This part carries everything in a prosthetic hand on its rotating wrist. Positions are (y, z) in mm from the wrist axis; heights are from the cup's floor.

- Wrist cup: 38 mm bore, 5.5 mm deep, then 43 mm wide. Four M2.5 set screws come in radially at 2.2 mm height, at 105, 175, 265 and 355° from y toward z.
- Palm frame, in front: M2.5 threads at (-9, -12) and (4, -12), a 2.5 mm dowel at (-2.5, -12).
- Strut, in front: M2.5 stud, 5.5 mm long, at (5, 16).
- Gear housing, in front: M2 screws at (-6.8, -4.0) and (-0.2, -0.2), a 2.5 mm dowel at (-3.5, -2.1).
- Thumb pivot bush: 6 mm across, 2.5 mm deep, at (-10.5, 10). The 3 mm pin in it reaches 4 mm deep.
- A 3 mm cable plug, 6 mm long, is glued in at (7, -3.5). Its cable leaves behind, where the cup's floor is open 18 mm wide in the middle.
- Load: 200 N across the hand at 78 mm height.
- Sweat; 40 a year.

Nine fittings share a 38 mm circle, so a plain disc with holes does the job. I turn it from 6061-T6 to fit the cup with 0.03 mm play and anodise it. It is 6 mm thick, which takes the strut's 5.5 mm stud whole, and stands 0.5 mm out of the fitted bore.

The frame's two screws come from behind. Their heads are countersunk, so the disc still sits flat on the cup's floor.

The set screws enter 2.55 mm holes, 2.8 mm deep, and so lock by shape and not by friction. The load's 15.6 N m puts about 300 N on the worst one, or 43 MPa on the hole's side.

The frame's dowel slips in with 0.02 mm play, and the housing's is pressed in 0.01 mm tight. The cable's plug gets a 3.05 mm hole.

The part in build123d (millimetres):

```python
"""Platform. Plugs into the wrist cup; carries the frame, the strut, the gear housing and the thumb's pivot bush.

X is the wrist axis and runs toward the fingers; the cup's floor is at X = -11.5.
"""

import math
from collections import namedtuple
from build123d import *

Bore = namedtuple("Bore", "at along d depth thread thread_depth sink", defaults=(0, 0, 0))
CORE = {2: 1.6, 2.5: 2.05, 3: 2.5}  # tap drills
SINK = {2: 4.5, 2.5: 5.6, 3: 6.7}  # heads to ISO 10642
PRESS, RUNNING = 0.02, 0.03  # here both are play: of the frame's dowel, and of the disc in its cup
LIGHT_PRESS = 0.01  # interference of the housing's steel dowel


def tapped(at, along, size, length, run_out=1.2, sink=0):
    return Bore(at, along, CORE[size], length + run_out, size, length, sink)


def around(x, radius, angle):
    """A point round the X axis; the angle runs from +Y to +Z."""
    return (x, radius * math.cos(math.radians(angle)), radius * math.sin(math.radians(angle)))


def inward(angle):
    return around(0, -1, angle)


SWING_Y, SWING_Z = -10.5, 10  # the thumb's swing axis
CASE_HALF = 4.5
SECTOR_CENTRES = 7.5
DOWEL = 2.5
DOWEL_SEAT, DOWEL_SLIP = DOWEL - LIGHT_PRESS, DOWEL + PRESS
HOUSING_SCREWS, HOUSING_DOWEL = [(-3.8, -6.5), (3.8, -6.5)], (0, -6.5)
SWING_WORM_ANGLE = 30
SWING_SECTOR_X = -1
SINTERED_D = 6
PLATFORM_BACK, PLATFORM_FACE, PLATFORM_D = -11.5, SWING_SECTOR_X - CASE_HALF, 38
PLATFORM_STEPS = [(PLATFORM_BACK, PLATFORM_FACE, PLATFORM_D - RUNNING)]
PLATFORM_WAY, LINK_PLUG_D = (7, -3.5), 3  # the serial lead's plug, which passes the wrist's hollow shaft
FRAME_SCREWS, FRAME_DOWEL = [(-9, -12), (4, -12)], (-2.5, -12)
PLATFORM_SCREW_X, PLATFORM_SCREW_ANGLES = -9.3, (175, 265, 355, 105)  # unevenly spaced: the hand is screwed on one way only
STRUT_AT = (5, 16)


def contour(steps, edge, inside=False):
    """Points (along, radius) of stepped diameters, with the corners that stand out broken by edge."""
    way, points = -1 if inside else 1, []
    for k, (start, end, d) in enumerate(steps):
        for at, inboard, other in ((start, 1, k - 1), (end, -1, k + 1)):
            rise = way * (d - steps[other][2]) / 2 if 0 <= other < len(steps) else 9
            c = min(edge, 0.6 * rise, (end - start) / 3)
            points += [(at, d / 2 - way * c), (at + inboard * c, d / 2)][::inboard] if c > 0 else [(at, d / 2)]
    return points


def turned_outline(steps, bores=(), edge=0.3):
    """The half section of a turned piece, as points (along, radius)."""
    inner = contour(bores, edge, inside=True) if bores else [(steps[0][0], 0)]
    if not bores or bores[-1][1] < steps[-1][1]:
        inner = (inner[:-2] + [(bores[-1][1], bores[-1][2] / 2), (bores[-1][1], 0)] if bores else inner) + [(steps[-1][1], 0)]
    return contour(steps, edge) + inner[::-1]


def half_section(points, axis="X"):
    """The face to revolve, through points (along, radius)."""
    return Face(Wire.make_polygon([(a, r, 0) if axis == "X" else (r, 0, a) for a, r in points]))


def drilled(bores):
    """What the drills, taps and countersinks take out. Threads stand at their major diameter."""
    solids = []
    for b in bores:
        mouth = (b.thread or b.d) / 2
        points = [(-0.5, b.sink / 2 + 0.5), (b.sink / 2 - mouth, mouth)] if b.sink else [(-0.5, mouth)]
        points += [(b.thread_depth, mouth), (b.thread_depth, b.d / 2)] if b.thread else []
        points += [(b.depth, b.d / 2), (b.depth + b.d / 2 / math.tan(math.radians(59)), 0), (-0.5, 0)]
        solids.append(Plane(b.at, z_dir=b.along) * Solid.revolve(half_section(points, "Z"), 360, Axis.Z))
    return solids


def spot(place, x=0, y=0, z=0):
    return tuple((place * Pos(x, y, z)).position)


SWING_DRIVE = Pos(SWING_SECTOR_X, SWING_Y, SWING_Z) * Rot(SWING_WORM_ANGLE, 0, 0) * Pos(0, 0, -SECTOR_CENTRES)


def housing_holes(drive, face, way):
    """The two tapped holes and the dowel hole under a worm housing."""
    under = lambda y, z: (face, *spot(drive, 0, y, z)[1:])
    return [*(tapped(under(*s), (way, 0, 0), 2, 5.6, 0.8) for s in HOUSING_SCREWS), Bore(under(*HOUSING_DOWEL), (way, 0, 0), DOWEL_SEAT, 4.2)]


PLATFORM_HOLES = [*housing_holes(SWING_DRIVE, PLATFORM_FACE, -1), Bore((PLATFORM_FACE, SWING_Y, SWING_Z), (-1, 0, 0), SINTERED_D, 7), Bore((PLATFORM_FACE, *FRAME_DOWEL), (-1, 0, 0), DOWEL_SLIP, 7), Bore((PLATFORM_FACE, *PLATFORM_WAY), (-1, 0, 0), LINK_PLUG_D + 0.05, 7)]
PLATFORM_JIG = [*(Bore((PLATFORM_BACK, *s), (1, 0, 0), 2.7, 7, sink=SINK[2.5]) for s in FRAME_SCREWS), *(Bore(around(PLATFORM_SCREW_X, PLATFORM_D / 2, a), inward(a), 2.55, 2.8) for a in PLATFORM_SCREW_ANGLES),
                tapped((PLATFORM_FACE, *STRUT_AT), (-1, 0, 0), 2.5, 7, 0.5)]

with BuildPart() as platform:
    revolve(half_section(turned_outline(PLATFORM_STEPS, edge=0.5)), Axis.X)
    add(drilled(PLATFORM_HOLES + PLATFORM_JIG), mode=Mode.SUBTRACT)

result = platform.part
```
